Two cranks raise a robot's platform. An actuator turns the front one, and this link makes the rear one follow, so that the platform stays level.

- Pins: 12 mm, 770 mm apart, each held in a pair of levers with a 9 mm gap.
- The link moves lengthwise and dips by 8 mm in mid-stroke, staying parallel.
- On its way it passes between two motor ends, 20 mm apart and centred on the same plane as the levers.
- A fixed axle crosses below it. The axle's top is 11.5 mm under the line through the pins when the link is lowest.
- Load: a pull while it carries the platform, up to 6.8 kN if the rear crank jams on the way up. If it jams on the way down, the link is pushed with up to 8.3 kN: 6.8 from the actuator and 1.5 from the load on the front crank.
- The pins turn 52° at each stroke, with no greasing.
- 40 a year.

For a pull alone the link could be a slim bar. But as a push rod a 16 x 8 mm bar of this length buckles at about 2.4 kN, and if the rear crank jams on the way down, the push can reach 8.3 kN. So a 16 x 3 mm steel strip is welded along each face, from 40 mm past one pin to 40 mm short of the other: 14 mm thick, the link buckles at about 12.7 kN and still clears each motor end by 3 mm. The strips' long edges are bevelled, so that the welds stay within the 16 mm depth.

I cut the bar from 8 mm S355 plate. That leaves 0.5 mm on each side between the levers. The 16 mm depth passes the axle with 3.5 mm to spare.

The eyes are 28 mm across, with 14 mm holes for PTFE-lined bronze bushes that need no grease. The weakest section is beside a hole: (28 - 14) x 8 = 112 mm², or 61 MPa at 6.8 kN. Radii of 20 mm lead from bar to eye, which avoids a notch.

The laser gives the outline, but the pitch decides whether the platform is level. So both holes are reamed afterwards in one jig, at 770 mm, and only once the strips are on, since their welds shorten the bar.

The model, in CadQuery:

```python
"""Tie rod."""

import cadquery as cq

CRANK_XS = (-410, 360)
CRANK_PITCH = CRANK_XS[1] - CRANK_XS[0]
TIE_T = 8
TIE_W = 16
TIE_BUSH_D = 14
TIE_STRIP_T = 3
TIE_STRIP_END = 40  # from a pin to the end of the strips, clear of the levers


def make_tie_rod():
    """In tension while it carries the platform; it runs between the twin levers, and between the drive motors with 3 to spare on each side.
    Its strips keep it from buckling if the rear crank jams on the way down."""
    eyes = [(0, 0), (CRANK_PITCH, 0)]
    strips = (
        cq.Workplane("XY")
        .box(CRANK_PITCH - 2 * TIE_STRIP_END, TIE_W, TIE_T + 2 * TIE_STRIP_T)
        .translate((CRANK_PITCH / 2, 0, TIE_T / 2))
    )
    return (
        cq.Workplane("XY")
        .box(CRANK_PITCH, TIE_W, TIE_T, centered=(False, True, False))
        .pushPoints(eyes)
        .circle(TIE_BUSH_D)
        .extrude(TIE_T)
        .edges("|Z")
        .filter(lambda e: abs(abs(e.Center().y) - TIE_W / 2) < 0.1)
        .fillet(20)
        .union(strips)  # a strip welded on each face
        .pushPoints(eyes)
        .circle(TIE_BUSH_D / 2)
        .cutBlind(TIE_T)
    )


result = make_tie_rod()
```
